The chest light of a toy robot is built as one unit and dropped into the torso as its halves close. This part holds that unit together. Millimetres: y forward from the torso's axis, z up.

- Torso wall: a cone, radius 35 at z 66.5 and 29.5 at z 110, 1.3 thick.
- Window in it: 49.4 wide from z 67.3 to 78.5, then narrowing to 17 at z 93.6.
- Two level ribs behind the window on each side, from 12 mm off the centre line outward, at z 75 and 82.2, front faces at y 16.7.
- Lens: 26.4 wide from z 71.8 to 83.5, narrowing to 12.6 at z 90, back edge at y 24.5.
- Lamp: 3 mm across, on the centre line at z 80, shining forward.
- Trim frame: 2.2 wide, glued on this part in front of the torso's skin, its outer edge 0.1 inside the window's.
- No light may leak round the lens; no screws reach here.
- 200,000 a year.

With no screws, the torso itself has to hold the unit. A flange about 1.1 mm thick lies behind the window's sides and top and stops it from falling out. Two fins, 13.6 mm either side of the centre, run back to y 16.8 and meet the ribs, which stop it from being pushed in. Each fin spans both ribs.

The lens sits in a cup with 1.2 mm walls and a floor that is open only for the lamp. In black ABS this keeps the lamp's light inside. A 5.6 mm boss behind the floor holds the lamp in a 3.1 mm hole.

Round the lens, the panel fills the window and rises 0.4 mm above the torso's skin. That step fits inside the trim frame with 0.08 mm of play and centres it for gluing.

Everything draws fore and aft in a plain two-plate mould. Its parting is a cone through the flange, and the cavity forms the cup.

The part in CadQuery (millimetres):

```python
"""Chest housing. Forward is -Y here, so every y has the opposite sign to the brief's."""

import math
import cadquery as cq

SKIN = 1.3
Z = cq.Vector(0, 0, 1)
BAND_Z = 57.5
BAND_H = 9
TORSO_R, NECK_R, NECK_Z = 35, 29.5, 110
CHEST = [(24.6, 67.4), (24.6, 78.5), (8.5, 93.5)]  # half of the frame's outline, x and z
LENS = [(13.2, 71.8), (13.2, 83.5), (6.3, 90)]
FRAME_W = 2.2
PANEL_RISE = 0.4
LENS_BACK = -24.5
CHEST_LAMP_Z = 80
CHEST_BACK, CHEST_FIN_X, CHEST_RIBS = -16.8, 13.6, (75, 82.2)  # two fins behind the chest unit bear on these ribs of each half


def tan(a):
    return math.tan(math.radians(a))


def peg(at, d, length):
    """A boss or hole of diameter d that runs along +Y."""
    return cq.Workplane("ZX", origin=at).circle(d / 2).extrude(length)


def rib(at, w, h, length, draft=0.6):
    """A rib, w along X by h along Z, that narrows along +Y."""
    less = 2 * length * tan(draft)
    return (
        cq.Workplane("ZX", origin=at)
        .rect(h, w)
        .workplane(offset=length)
        .rect(h - less, w - less)
        .loft(ruled=True)
    )


def both_sides(half):
    return half + [(-x, z) for x, z in reversed(half)]


def inside(points, less):
    """A convex outline, its corners counter-clockwise, with each side moved in by less."""
    corners = [cq.Vector(*p) for p in points]
    normals = [Z.cross(b - a).normalized() for a, b in zip(corners, corners[1:] + corners[:1])]
    return [
        (p + (m + n) * (less / (1 + m.dot(n)))).toTuple()[:2]
        for p, m, n in zip(corners, normals[-1:] + normals, normals)
    ]


def front_prism(half, less, y0, y1, draft=0.0):
    """An outline of the front view, moved in by less, drawn from y0 to y1; it narrows by draft on the way."""
    rims = [
        [cq.Vector(x, y, z) for x, z in inside(both_sides(half), less + abs(y - y0) * tan(draft))]
        for y in (y0, y1)
    ]
    return cq.Workplane(obj=cq.Solid.makeLoft([cq.Wire.makePolygon(rim, close=True) for rim in rims], True))


def torso_radius(z):
    return TORSO_R + (NECK_R - TORSO_R) * (z - BAND_Z - BAND_H) / (NECK_Z - BAND_Z - BAND_H)


def torso_cone(rise):
    """The torso's cone, rise outside its skin."""
    return cq.Workplane(
        obj=cq.Solid.makeCone(torso_radius(60) + rise, torso_radius(100) + rise, 40, pnt=cq.Vector(0, 0, 60))
    )


flange_z = CHEST[0][1] + 0.05
flange = (
    front_prism(CHEST, -1.1, -15, -40)
    .intersect(cq.Workplane(origin=(0, -25, flange_z)).box(80, 50, 100 - flange_z, centered=(True, True, False)))
    .intersect(torso_cone(-SKIN - 0.1))
)

part = (
    front_prism(CHEST, -0.1, -15, -40, 0.6)
    .intersect(torso_cone(0))
    .union(front_prism(CHEST, FRAME_W + 0.08, -15, -40).intersect(torso_cone(PANEL_RISE)))  # the panel pilots the frame
    .union(flange)
    .cut(torso_cone(-SKIN - 1.2))
    .cut(front_prism(CHEST, FRAME_W + 1.2, -15, -40).intersect(torso_cone(PANEL_RISE - SKIN)))
    .union(front_prism(LENS, -1.2, LENS_BACK + 1.3, -40, -1).intersect(torso_cone(-0.5)))
    .union(peg((0, LENS_BACK, CHEST_LAMP_Z), 5.6, 3))
)
for x in (CHEST_FIN_X, -CHEST_FIN_X):
    part = part.union(
        rib((x, LENS_BACK + 1, sum(CHEST_RIBS) / 2), 1.3, CHEST_RIBS[1] - CHEST_RIBS[0] + 2, CHEST_BACK - LENS_BACK - 1)
    )
part = part.cut(front_prism(LENS, 0, LENS_BACK, -41, -0.6)).cut(peg((0, LENS_BACK - 1, CHEST_LAMP_Z), 3.1, 5))

result = part
```
